Every lift rotor of a drone has a pod round its motor and speed controller, made of two halves; this is the right one, at four an aircraft and 960 a year. Take the rotor's upright axis and the level axis of its 30 mm carrying tube as datum. The tube begins 58 mm from the rotor's axis. The motor's turning bell, 92 mm in diameter, has its lower edge 9 mm above the tube's axis and needs free air above. The controller, a disc of 66 mm, closes the pod from below with its underside 20 mm under the axis. It is lowered out for service on six leads, three of 4.5 mm from the tube and three of 3.5 mm from the motor, which are stowed round it. Motor and controller are fixed to a metal mount, so the pod carries only rotor wash, rain and handling.

The bell sets the size. A pod of 106 mm with a 1.4 mm wall has an opening of 96 mm at the top, so the bell turns with 2 mm to spare. The wall rises to 24 mm above the axis and shields the motor's lower part. The same diameter leaves a ring up to 18 mm wide round the controller for its leads. The opening below is 70 mm, so the controller drops out freely.

With both openings smaller than the inside, a one-piece pod would trap its core. Split upright along the tube, each half draws sideways, and the two close round a mount that is already in place. Each stops 0.04 mm short of the middle for the glue.

Toward the tube the pod narrows to a neck that ends 108 mm from the rotor's axis. Its last 34 mm is bored to 30.2 mm and glued on the tube, which is all that has to hold the pod.

At 960 a year I mould it in ABS and paint it.

The model, in build123d:

```python
"""Right pod half."""

import math
from bisect import bisect
from functools import cache
from build123d import *

PLAY = 0.2  # of the tube in the neck's bore, on the diameter
SEAM = 0.08  # the glue gap between the halves; each stops half of it short of the middle
MOULD_WALL = 1.4
ARM_TUBE = (30, 0.8)
POD_D, POD_TOP, POD_BOTTOM, POD_NECK = 106, 24, -20, 108


def rod(diameter, a, b):
    a, b = Vector(a), Vector(b)
    return Solid.make_cylinder(diameter / 2, (b - a).length, Plane(a, z_dir=b - a))


def along(span, count=12):
    return [span[0] + (span[1] - span[0]) * k / count for k in range(count + 1)]


def smooth(rows, at):
    """The values between rows, on curves that pass through them and never overshoot."""
    k = min(max(bisect([r[0] for r in rows], at) - 1, 0), len(rows) - 2)
    rate = lambda i, c: (rows[i + 1][c] - rows[i][c]) / (rows[i + 1][0] - rows[i][0])

    def slope(i, c):
        if i in (0, len(rows) - 1):
            end, inner = (0, 1) if i == 0 else (i - 1, i - 2)
            return rate(end, c) + (rate(end, c) - rate(inner, c)) * 0.4
        p, q = rate(i - 1, c), rate(i, c)
        return 2 * p * q / (p + q) if p * q > 0 else 0

    h = rows[k + 1][0] - rows[k][0]
    t = (at - rows[k][0]) / h
    return [(1 + 2 * t) * (1 - t) ** 2 * rows[k][c] + t * (1 - t) ** 2 * h * slope(k, c) + t * t * (3 - 2 * t) * rows[k + 1][c] + t * t * (t - 1) * h * slope(k + 1, c) for c in range(1, len(rows[0]))]


def oval(y, half, bottom, top, power=2, mid=0):
    """A section across Y: an ellipse below mid, and as full as power says above it."""
    points = []
    for k in range(24):
        s, c = math.sin(k * math.pi / 12), -math.cos(k * math.pi / 12)
        n, high = (power, top - mid) if c > 0 else (2, mid - bottom)
        r = (abs(s) ** n + abs(c) ** n) ** (-1 / n)
        points.append((half * r * s, y, mid + high * r * c))
    return Wire([Edge.make_spline(points, periodic=True, parameters=list(range(25)))])


POD_MOUTH = 70
POD_FLARE = [(22, 38, 18), (48, 27, 18), (68, 19.8, 17.4), (88, 17.3, 16.9), (POD_NECK, 16.4, 16.4)]  # y, half width, half height


@cache
def pod_body(wall):
    r = POD_D / 2 - wall
    with BuildPart() as body:
        with BuildSketch(Plane.XZ):
            with BuildLine():
                Spline((POD_MOUTH / 2 - 2, POD_BOTTOM + wall), (r - 5, POD_BOTTOM + 4 + 0.7 * wall), (r, -4), (r - 1, 11), (r - 3.5, POD_TOP + wall), tangents=((1, 0.05), (-0.25, 1)))
                Polyline((r - 3.5, POD_TOP + wall), (0, POD_TOP + wall), (0, POD_BOTTOM + wall), (POD_MOUTH / 2 - 2, POD_BOTTOM + wall))
            make_face()
        revolve(axis=Axis.Z, revolution_arc=360)
        neck = [oval(y, half - wall, wall - high, high - wall) for y in along((POD_FLARE[0][0], POD_NECK - 34 * bool(wall)), 6) for half, high in [smooth(POD_FLARE, y)]]
        add(Solid.make_loft(neck))
    return body.part


@cache
def pod_room():
    return pod_body(MOULD_WALL) + [rod(ARM_TUBE[0] + PLAY, (0, 0, 0), (0, POD_NECK + 1, 0)), rod(POD_MOUTH, (0, 0, -10), (0, 0, POD_BOTTOM - 1))]


@cache
def make_left_pod_half():
    with BuildPart() as part:
        add(pod_body(0))
        add(pod_room(), mode=Mode.SUBTRACT)
        split(bisect_by=Plane.YZ.offset(SEAM / 2))
    return part.part


shape = make_left_pod_half()

with BuildPart() as part:
    add(shape.mirror(Plane.YZ))

result = part.part
```
